A drone's tilting camera has a housing split through its tilt axis. You design the rear half. Datum: the tilt axis (y), with x forward and the split at x = 0.

- The front half meets it there with a 20 x 20 mm outline, 4 mm corners, and a round barrel of 17 mm about the axis, 22.4 mm long.
- Pivots are held between the halves: on the right a 5 mm tube, on the left a 5 mm shaft with two flats 4 mm apart. Both are glued to the front half.
- The camera's board, 15.4 x 15 x 1 mm, has its back at x 0.5. One 1.7 x 6 mm screw (head 3.2 mm) at y -3.8, z 0 must clamp it and close the housing; it needs 4 mm of grip in front.
- The camera tilts 70° up and 100° down. A fixed lug 13.1 mm behind the axis must be cleared throughout.
- It must be light; 100,000 are made a year.

The lug governs the shape. The shell tapers to 16 mm high and ends 10.5 mm behind the axis. A square rear edge would reach √(10.5² + 8²) = 13.2 mm and strike the lug. A large chamfer brings the end face down to 6.6 mm half height, so the corner reaches 12.4 mm and clears by 0.7.

The walls are 1.2 mm, thickening to 1.8 at the chamfer, and 2.4 round the pivots. Half of the barrel and half of each pivot seat are moulded in. The left seat has flats 4.06 mm apart, so the shaft cannot spin in it. Their play alone would let the camera rock by about 1° each way; the glue takes that up.

The screw stands in a deep well inside a 5.9 mm boss. The boss ends at x 0.5 and presses on the board. Its floor is 1 mm thick, so a 6 mm screw has 6 - 1 - 1 = 4 mm left for the front half. One screw thus clamps the board and closes the case.

PC-ABS is light and keeps its size. Since the split runs through the pivots, the seats are open half rounds and the mould needs no slides.

The model, in FreeCAD:

```python
"""Camera back."""

import math
import FreeCAD as App
import Part
from FreeCAD import Vector

DRAFT = 1.0
SLIGHT = 0.6  # draft of the screw's boss and well
LONG_SCREW = (1.7, 6, 3.2, 1.4)
RING_D = 17
RING_Y = 11.2
CAMERA_BACK, CAMERA_HALF, FACE_HALF = -10.5, (10, 10), (9.7, 9)
CAMERA_WALL, CAMERA_SCREW_Y, SENSOR_X = 1.2, -3.8, (0.5, 1.5)
BEARING = (5, 8, 2)


def lean(height, draft=DRAFT):
    return abs(height) * math.tan(math.radians(draft))


def outline(half, x, inset=0):
    """The edges of a rounded rectangle in the plane at x, moved inward by inset: an arc and a line in turn."""
    r = 4 - inset
    y, z = half[0] - inset - r, half[1] - inset - r
    runs = []
    for k, (cy, cz) in enumerate([(-y, -z), (y, -z), (y, z), (-y, z)]):
        angles = [math.radians(180 + 90 * k + turn) for turn in (0, 45, 90)]
        runs.append([Vector(x, cy + r * math.cos(a), cz + r * math.sin(a)) for a in angles])
    edges = []
    for run, after in zip(runs, runs[1:] + runs[:1]):
        edges.append(Part.Arc(*run).toShape())
        edges.append(Part.makeLine(run[-1], after[0]))
    return edges


def faceted(outlines):
    """A ruled solid through outlines of as many edges, with plane faces between the lines."""
    faces = [Part.Face(Part.Wire(outlines[0])), Part.Face(Part.Wire(outlines[-1]))]
    for first, second in zip(outlines, outlines[1:]):
        for a, b in zip(first, second):
            if isinstance(a.Curve, Part.Circle):
                faces.append(Part.makeRuledSurface(a, b))
            else:
                a0, a1 = [v.Point for v in a.Vertexes]
                b0, b1 = [v.Point for v in b.Vertexes]
                faces.append(Part.Face(Part.makePolygon([a0, a1, b1, b0, a0])))
    return Part.makeSolid(Part.Shell(faces))


def post_y(d, y0, y1):
    """A round boss or hole along y, d across."""
    return Part.makeCylinder(d / 2, y1 - y0, Vector(0, y0, 0), Vector(0, 1, 0))


def post_x(at, d, x0, x1, draft=0):
    """A round boss or hole along x, d across at x0, that narrows by the draft toward x1."""
    base = Vector(x0, at[0], at[1])
    if not draft:
        return Part.makeCylinder(d / 2, x1 - x0, base, Vector(1, 0, 0))
    return Part.makeCone(d / 2, d / 2 - lean(x1 - x0, draft), x1 - x0, base, Vector(1, 0, 0))


def camera_body(inset=0):
    half, edge = (FACE_HALF[0], FACE_HALF[1] - 1), 2
    if inset:
        return faceted([
            outline(CAMERA_HALF, 0.1, inset),
            outline(half, CAMERA_BACK + edge + 1, inset),
            outline(half, CAMERA_BACK + inset, inset + 1.6),
        ])
    return faceted([
        outline(CAMERA_HALF, 0),
        outline(half, CAMERA_BACK + edge),
        outline(half, CAMERA_BACK, 0.7 * edge),
    ])


def camera_pivots():
    """Seats of the tube on the right and of the shaft on the left, which has two flats."""
    d = BEARING[0] + 0.06
    flats = Part.makeBox(10, 20, 4.06, Vector(-5, 0, -2.03))
    return [post_y(d, -RING_Y - 1, -7), post_y(d, 7, RING_Y + 1).common(flats)]


def camera_screw_well():
    return post_x((CAMERA_SCREW_Y, 0), LONG_SCREW[2] + 0.6, CAMERA_BACK - 0.5, SENSOR_X[0] - 1, SLIGHT)


def camera_half():
    corners = [(0, -RING_Y), (-12, lean(12) - RING_Y), (-12, RING_Y - lean(12)), (0, RING_Y)]
    points = [Vector(x, y, -12) for x, y in corners]
    wedge = Part.Face(Part.makePolygon(points + points[:1])).extrude(Vector(0, 0, 24))
    ring = post_y(RING_D, -RING_Y, RING_Y).common(wedge)
    body = camera_body().fuse(ring).removeSplitter()
    body = body.cut(camera_body(CAMERA_WALL))
    for pivot in camera_pivots():
        body = body.cut(pivot)
    return body.removeSplitter()


case = camera_half()
at = (CAMERA_SCREW_Y, 0)
case = case.fuse(post_x(at, 5.9, CAMERA_BACK + 0.5, SENSOR_X[0], SLIGHT)).removeSplitter()
case = case.cut(camera_screw_well()).cut(post_x(at, LONG_SCREW[0] + 0.25, -2, 2))

result = case.removeSplitter()
Part.show(result)
```
